Between a quadcopter's main board and its slide-on battery lies this part, which shields the one and guides the other. With x aft from the craft's centre and z from the floor, the board's top is at z 48.2, its M2 screws, each with a 5 mm washer under its head, at x −41 and 45.5, y ±19, and its edge notches, 2.6 wide, at x −34 and 38, from y ±21.7 outward. The battery's underside runs at z 53.4; its hooks, 14 long, reach in to y ±23.2 under z 51.8, with their sides at about ±24.9, it must stop with its front at x −45, and a bolt 10 wide then drops to z 52 between x 54.9 and 57.4. Hands push and pull with 10 N, the cells above call for UL 94 V-0, and 50,000 are needed a year.

The cover's own edges can be the rails, which saves separate runners. It is a 1.2 mm plate at z 52 to 53.2 and 49.2 mm wide, so the hooks overlap it by 1.4 mm on each side with 0.2 mm free above and below. Over the last 9 mm each edge tapers in by 2.5 mm to lead the battery on.

Two blocks 2 mm high at the front stop it at x −45. A slot 3.5 × 10.8 mm takes the bolt, and two ribs stiffen the plate there, because it overhangs the board.

Skirts along both sides stand on the board and carry the rails. Four wells bring the screws down to a 1.2 mm floor on the board, so no long plastic column is clamped. Small keys drop into the board's notches and set the rails' position before the screws do. PC-ABS in a V0 grade moulds flat and meets the flame rating.

CAD program (build123d, mm):

```python
"""Board cover."""

import math
from build123d import *

DRAFT = 1
WALL = 1.2
ROOT_R = 0.3
M2_CLEAR = 2.2
WELL_IN, WELL_OUT = 5.3, 7.4  # a screw's well at its floor
BOARD_Z = 47
BOARD_T = 1.2
BOARD_TOP = BOARD_Z + BOARD_T
BOARD_PLAN = [(-85.3, 17.3), (-70.3, 17.3), (-61.3, 23.3), (49.5, 23.3)]
COVER_SCREWS = [(x, y) for x in (-41, 45.5) for y in (-19, 19)]
KEY = (2.4, 1)
COVER_KEYS = [(-34, 21.8), (38, 21.8)]
COVER_X, COVER_Z, RAIL_HALF, SKIRT_HALF = (-47.5, 60), 53.2, 24.6, 22.9
BATTERY_X = -45
CAP_X = 54.7
RAIL_TAPER = (9, 2.5)
BOLT_HALF = 5
BOLT_T = 2.6
LOW = (Align.CENTER, Align.CENTER, Align.MIN)


def tan(degrees):
    return math.tan(math.radians(degrees))


def level(z):
    return Plane.XY.offset(z)


def both_sides(half):
    """A closed outline from its half on the +y side."""
    return [*((x, -y) for x, y in half), *half[::-1]]


def boss(d, z0, z1, draft=DRAFT, mode=Mode.ADD):
    """A round feature at each current location: d across at z0, narrowing by its draft towards z1."""
    far = d - 2 * abs(z1 - z0) * tan(draft)
    ends = (d, far) if z1 > z0 else (far, d)
    with Locations((0, 0, min(z0, z1))):
        if draft:
            Cone(ends[0] / 2, ends[1] / 2, abs(z1 - z0), align=LOW, mode=mode)
        else:
            Cylinder(d / 2, abs(z1 - z0), align=LOW, mode=mode)


def prism(near, far, r=0):
    """The flat-sided solid between two polygons, its long edges rounded to r."""
    sides = [(a, b, d, c) for a, b, c, d in zip(near, near[1:] + near[:1], far, far[1:] + far[:1])]
    solid = Solid(Shell([Face(Wire.make_polygon(corners)) for corners in (near, far, *sides)]))
    middles = [(Vector(a) + Vector(b)) / 2 for a, b in zip(near, far)]
    return solid.fillet(r, [e for e in solid.edges() if any((e.center() - m).length < 1e-4 for m in middles)]) if r else solid


def drafted(points, z0, z1, draft=DRAFT, r=0):
    """A solid from an outline at z0 to z1, its sides leaning in by the draft and its corners rounded to r."""
    outline = [Vector(*p) for p in points]
    sides = list(zip(outline, outline[1:] + outline[:1]))
    turn = math.copysign(1, sum(a.cross(b).Z for a, b in sides))
    inward = [Vector(0, 0, turn).cross(b - a).normalized() for a, b in sides]
    mitres = [(m + n) / (1 + m.dot(n)) for m, n in zip(inward[-1:] + inward[:-1], inward)]
    return prism(*([p + m * inset + Vector(0, 0, z) for p, m in zip(outline, mitres)] for z, inset in ((z0, 0), (z1, abs(z1 - z0) * tan(draft)))), r)


def slab(x, y, z, draft=DRAFT, r=0):
    """A drafted block over the spans x and y, full size at z[0]; a single number is a half width."""
    (x0, x1), (y0, y1) = ((s if isinstance(s, tuple) else (-s, s)) for s in (x, y))
    return drafted([(x0, y0), (x1, y0), (x1, y1), (x0, y1)], *z, draft, r)


def span(middle, size):
    return middle - size / 2, middle + size / 2


def lying_at(z):
    """Picks the edges that lie level at z."""
    return lambda edge: all(abs((edge @ t).Z - z) < 1e-3 for t in (0, 0.5, 1))


def inside_corners(solid, *picks):
    """The picked edges at which two faces of a solid meet in a sharp inside corner."""
    normals = {}
    for face in solid.faces():
        for edge in face.edges():
            if all(pick(edge) for pick in picks):
                normals.setdefault(edge, []).append(face.normal_at(edge @ 0.5))
    return [edge for edge, (a, *_, b) in ((e, n) for e, n in normals.items() if len(n) > 1) if a.dot(b) < 0.7 and solid.is_inside(edge @ 0.5 + (a - b) * 0.02)]


def keys(places):
    """Keys that reach down into the board's notches."""
    return [slab(span(x, KEY[0]), span(y + math.copysign(KEY[1] / 2, y), KEY[1]), (BOARD_TOP, BOARD_Z + 0.2), 5, 0.35) for x, y in both_sides(places)]


def wells(places, floor, top):
    """The outsides of screw wells from floor to top."""
    with Locations(*places):
        boss(WELL_OUT, floor, top, -DRAFT)


def well_holes(places, floor, top, clear=M2_CLEAR):
    way = math.copysign(1, top - floor)
    with Locations(*places):
        boss(WELL_IN, floor + way * WALL, top, -DRAFT, Mode.SUBTRACT)
        boss(clear, floor, floor + way * WALL, 0, Mode.SUBTRACT)


LATCH_X = CAP_X + 0.15
RAIL_Z = COVER_Z - WALL

with BuildPart() as part:
    plan = [(COVER_X[0], RAIL_HALF), (COVER_X[1] - RAIL_TAPER[0], RAIL_HALF), (COVER_X[1], RAIL_HALF - RAIL_TAPER[1])]
    add(drafted(both_sides(plan), RAIL_Z, COVER_Z, DRAFT, 2))
    for side in (-1, 1):
        add(slab((COVER_X[0] + 2, BOARD_PLAN[-1][0]), tuple(sorted((side * SKIRT_HALF, side * (SKIRT_HALF - WALL)))), (RAIL_Z, BOARD_TOP)))
        add(slab((COVER_X[0] + 0.3, BATTERY_X), span(side * 16, 14), (COVER_Z, COVER_Z + 2), 0))  # the battery's stops
        add(slab((BOARD_PLAN[-1][0] + 1, COVER_X[1] - 0.2), span(side * 8, WALL), (RAIL_Z, RAIL_Z - 1.8)))  # stiffen the latch's keeper
    wells(COVER_SCREWS, BOARD_TOP, RAIL_Z + 0.5)
    fillet(inside_corners(part.part, lying_at(RAIL_Z), lambda e: e.length > 2), ROOT_R)  # no more, or the battery's hooks would rub
    add(keys(COVER_KEYS))
    well_holes(COVER_SCREWS, BOARD_TOP, COVER_Z)
    with BuildSketch(level(RAIL_Z)):
        with Locations((LATCH_X + BOLT_T / 2, 0)):
            Rectangle(BOLT_T + 0.9, 2 * BOLT_HALF + 0.8)  # the bolt drops in here
    extrude(amount=WALL, mode=Mode.SUBTRACT)

result = part.part
```
